The fixed half of a drone's open outrunner motor stands on a flat pod and carries the stator and both shaft bearings. Heights are from the pod's face. Four M3 screws come up through the pod on a 25 mm circle, at 45° to its axes, and reach 3.3 mm in. Three phase leads in 4.3 mm bushes pass at (-15, 0) and (-15, ±8.5) mm. The stator has an 18 mm bore and lies from 11 to 21 mm, with coils 2.5 mm beyond each face. The bearings are 6 x 15 x 5 mm; the lower starts at 2.6 mm and the upper ends at 21.5 mm. A 54 mm magnet ring spins from 9.3 mm upwards, 0.3 mm clear of the stator. The base takes 41 N of thrust and up to 1.4 N m of torque, and air must reach the coils. Make 1,800 a year.

With an air gap of 0.3 mm, the stator and bearings must share one axis, so the base is turned from aluminium 6061-T6; the vents and holes are then milled. Aluminium also leads the stator's heat down to the pod.

A tower of 17.96 mm takes the stator, which rests on a 20 mm shoulder at 11 mm. It has 0.04 mm of play there and is glued on; 1.4 N m puts about 0.3 MPa of shear on the glue. The bearing seats are bored to 14.99 mm for a press fit, which leaves a wall of about 1.5 mm round the upper one. Between them a 13.5 mm bore leaves a land for each outer ring.

The foot is 54 mm across and 8.7 mm high, 0.6 mm below the spinning ring. It is hollow above a 4 mm floor, which gives the coils and lead ends room and the M3 screws their thread. Three thin rings surround it, and four long vents open the grooves between them to the coils. A curved pocket under the floor saves mass, clear of the screws and leads.

The part in CadQuery (millimetres):

```python
"""Motor base."""

import math
import cadquery as cq


def sin(angle):
    return math.sin(math.radians(angle))


def cos(angle):
    return math.cos(math.radians(angle))


def polar(radius, angle):
    return radius * cos(angle), radius * sin(angle)


def ring(diameter, first=0):
    return [polar(diameter / 2, first + 90 * i) for i in range(4)]


LEAD_IN = 0.3
MOTOR_SCREWS = ring(25, 45)
PHASE_HOLES = [(-15, -8.5), (-15, 0), (-15, 8.5)]
PHASE_HOLE_D = 4.4
MOTOR_D, BASE_H, BASE_FLOOR, BASE_WALL, FIN_T, FIN_TOPS = 54, 8.7, 4, (22.5, 24.5), 0.8, (3.1, 5.9, 8.7)
VENT_R, VENT_ANGLE = 25.4, 56
BASE_POCKET = (19, 230, 6, 2.5)  # lightening in the foot: radius, angle, width, depth
STATOR_BORE = 18
STATOR_Z = 11
STATOR_SHOULDER_D = 20
BEARING, BEARING_Z, BEARING_LAND_D = (6, 15, 5), (2.6, 16.5), 13.5  # 696ZZ
BEARING_SEAT_D = BEARING[1] - 0.01


def arc_slot(z, radius, angle, width, height):
    """A round-ended slot along an arc centred on +x, raised from z."""
    inner, outer, half = radius - width / 2, radius + width / 2, angle / 2
    x, y = polar(radius, half)
    dx, dy = polar(width / 2, half + 90)
    return (
        cq.Workplane("XY", origin=(0, 0, z))
        .moveTo(*polar(inner, -half))
        .threePointArc((inner, 0), polar(inner, half))
        .threePointArc((x + dx, y + dy), polar(outer, half))
        .threePointArc((outer, 0), polar(outer, -half))
        .threePointArc((x + dx, -y - dy), polar(inner, -half))
        .close()
        .extrude(height)
    )


TOWER_H = BEARING_Z[1] + BEARING[2]
BASE_OUTSIDE = [(STATOR_BORE / 2 - 0.02 - LEAD_IN, TOWER_H), (STATOR_BORE / 2 - 0.02, TOWER_H - LEAD_IN), (STATOR_BORE / 2 - 0.02, STATOR_Z),
                (STATOR_SHOULDER_D / 2, STATOR_Z), (STATOR_SHOULDER_D / 2, BASE_H), (MOTOR_D / 2, BASE_H), (MOTOR_D / 2, 0)]
BASE_BORE = [(BEARING_SEAT_D / 2 + LEAD_IN, 0), (BEARING_SEAT_D / 2, LEAD_IN), (BEARING_SEAT_D / 2, BEARING_Z[0] + BEARING[2]),
             (BEARING_LAND_D / 2, BEARING_Z[0] + BEARING[2]), (BEARING_LAND_D / 2, BEARING_Z[1]), (BEARING_SEAT_D / 2, BEARING_Z[1]),
             (BEARING_SEAT_D / 2, TOWER_H - LEAD_IN), (BEARING_SEAT_D / 2 + LEAD_IN, TOWER_H)]
BASE_GROOVES = list(zip((0, *FIN_TOPS), (top - FIN_T for top in FIN_TOPS)))

base = cq.Workplane("XZ").polyline(BASE_BORE + BASE_OUTSIDE).close().revolve(360, (0, 0), (0, 1))

for low, high in BASE_GROOVES:  # three cooling rings
    base = base.cut(
        cq.Workplane("XY", origin=(0, 0, low)).circle(MOTOR_D / 2).circle(BASE_WALL[1]).extrude(high - low)
    )

cavity = (
    cq.Workplane("XY", origin=(0, 0, BASE_FLOOR))
    .circle(BASE_WALL[0])
    .circle(STATOR_SHOULDER_D / 2)
    .extrude(BASE_H)
)
vent = arc_slot(BASE_FLOOR, VENT_R - 3, VENT_ANGLE, 6, BASE_H)
for i in range(4):  # vents, which open the grooves between the rings
    cavity = cavity.union(vent.rotate((0, 0, 0), (0, 0, 1), 45 + 90 * i))
base = base.cut(cavity)

radius, angle, width, depth = BASE_POCKET
base = base.cut(arc_slot(0, radius, angle, width, depth))

base = base.cut(cq.Workplane("XY").pushPoints(MOTOR_SCREWS).circle(3 / 2).extrude(BASE_FLOOR))
base = base.cut(cq.Workplane("XY").pushPoints(PHASE_HOLES).circle(PHASE_HOLE_D / 2).extrude(BASE_FLOOR))

result = base
```
